Round the foot of a driverless truck's body, a removable guard must take kicks and knocks from pallets and carry a laser scanner at each front corner. With x from the centre, y from the fork heel (negative forward) and z from the floor, it stands on a base plate at z 50, and the body covers begin at z 236. It bears on frame faces at y -482 in front and x ±400 at the sides, held by M8 screws at x ±157, z 78 and 170, and at y -180, z 98 and 201. The body above has a flat nose to x ±187, facets falling back by 10°, and corners of 100 mm radius about (±303, -363). Each scanner is 60 mm wide, centred 136 mm out from that corner axis, between z 85 and 185, and its cable comes from inside. It hangs from a 6 mm roof plate, welded to the guard's outer face from z 200 to 206. The yearly number is 400.

A single strip wrapped round the nose has no joints to catch on and comes off in one piece. It is drawn in 5 mm DC01, but that cold-rolled grade is normally supplied only up to 3 mm. Order it in pickled hot-rolled DD11, which rolls and bends well and resists dents at foot height. The blank is laser-cut, the two corners are rolled and the two 10° creases bent.

It is 184 mm high, from the base plate to z 234, which leaves a 2 mm seam under the covers. The inner face lies on the frame at y -482 and x ±400, so the eight M8 screws clamp it without spacers. The four front holes are 9 mm, which leaves only 0.5 mm of play each way. A crease and a rolled corner lie between the front and the side screws, and can shift the side holes by 1 to 2 mm, so a round 9 mm hole there could miss its screw by up to 1.5 mm. The four side holes are therefore slots of 9 x 12 along the strip, which give 2 mm each way. Washers of 16 mm go under the heads there, as a 14 mm head alone would not cover the end of a slot that sits 2 mm off. The ends run back to y -140, past the side screws.

Behind each scanner is a window about 88 mm wide and 112 high, from z 72 to 184. It gives room behind the scanner and lets its cable through. A 50 mm band of full strip remains above each window. Edges are broken before powder coating, as hands hold the strip when it comes off.

CAD program (CadQuery, mm):

```python
"""Skirt."""

import math
import cadquery as cq

SIDES = (-1, 1)
BODY_X, BODY_FRONT, BODY_REAR = 403, -485, -140  # half width, nose, rear edge of the side panels
CREASE_X, FACET, CORNER_R = 187, 10, 100  # flat nose, angle of the facets beside it, radius
SKIRT_TOP, SKIRT_T, PANEL_T = 234, 5, 3
SKIRT_OUT = SKIRT_T - PANEL_T
SKIRT_SLOT = 12  # length of the side screws' slots: 2 of play each way for M8
BASE_Z = 25
BASE_T = 25
BASE_TOP = BASE_Z + BASE_T
WALL_REAR = -230  # the bulkhead
CHANNEL_D = 100
OUTER_Y = WALL_REAR + CHANNEL_D / 2


def tan(degrees):
    return math.tan(math.radians(degrees))


CORNER_X = BODY_X - CORNER_R
CORNER_Y = BODY_FRONT + (BODY_X - CREASE_X) * tan(FACET) + CORNER_R * tan(45 - FACET / 2)
CLEARANCE = {3: 3.4, 4: 4.5, 6: 6.6, 8: 9, 10: 11, 12: 13.5}


def mirrored(*half):
    """The corners of a symmetric outline, from those of its right half."""
    return [*half, *((-x, y) for x, y in reversed(half) if x)]


def body(inset, crease):
    """The body over the skirt's height: flat nose, two facets, round corners."""
    x, y = BODY_X - inset, BODY_FRONT + inset
    nose = CREASE_X - inset * tan(FACET / 2)
    corner = y + (x - nose) * tan(FACET)
    return (
        cq.Workplane("XY", origin=(0, 0, BASE_TOP))
        .polyline(mirrored((nose, y), (x, corner), (x, BODY_REAR)))
        .close()
        .extrude(SKIRT_TOP - BASE_TOP)
        .edges("|Z")
        .filter(lambda e: abs(e.Center().y - corner) < 0.01)
        .fillet(CORNER_R - inset)
        .edges("|Z")
        .filter(lambda e: abs(e.Center().y - y) < 0.01)
        .fillet(crease - inset)
    )


skirt = body(-SKIRT_OUT, PANEL_T + SKIRT_T).cut(body(PANEL_T, PANEL_T + SKIRT_T))

# recesses behind the scanners, cut square to the sheet
recess = (
    cq.Workplane("XY", origin=(0, 0, 72))
    .polyline(mirrored((0, 0), (60, -125)))
    .close()
    .extrude(112)
)
for s in SIDES:
    skirt = skirt.cut(
        recess.rotate((0, 0, 0), (0, 0, 1), s * (45 + FACET / 2)).translate((s * CORNER_X, CORNER_Y, 0))
    )

# four screws in front
front_holes = (
    cq.Workplane("XZ")
    .pushPoints([(s * 157, z) for s in SIDES for z in (78, 170)])
    .circle(CLEARANCE[8] / 2)
    .extrude(-BODY_FRONT + 10)
)

# slots along the strip take up the scatter of crease and corner; washers under the heads
side_slots = (
    cq.Workplane("YZ")
    .pushPoints([(OUTER_Y, z) for z in (98, 201)])
    .slot2D(SKIRT_SLOT, CLEARANCE[8])
    .extrude(BODY_X + 10, both=True)
)

result = skirt.cut(front_holes).cut(side_slots)
```
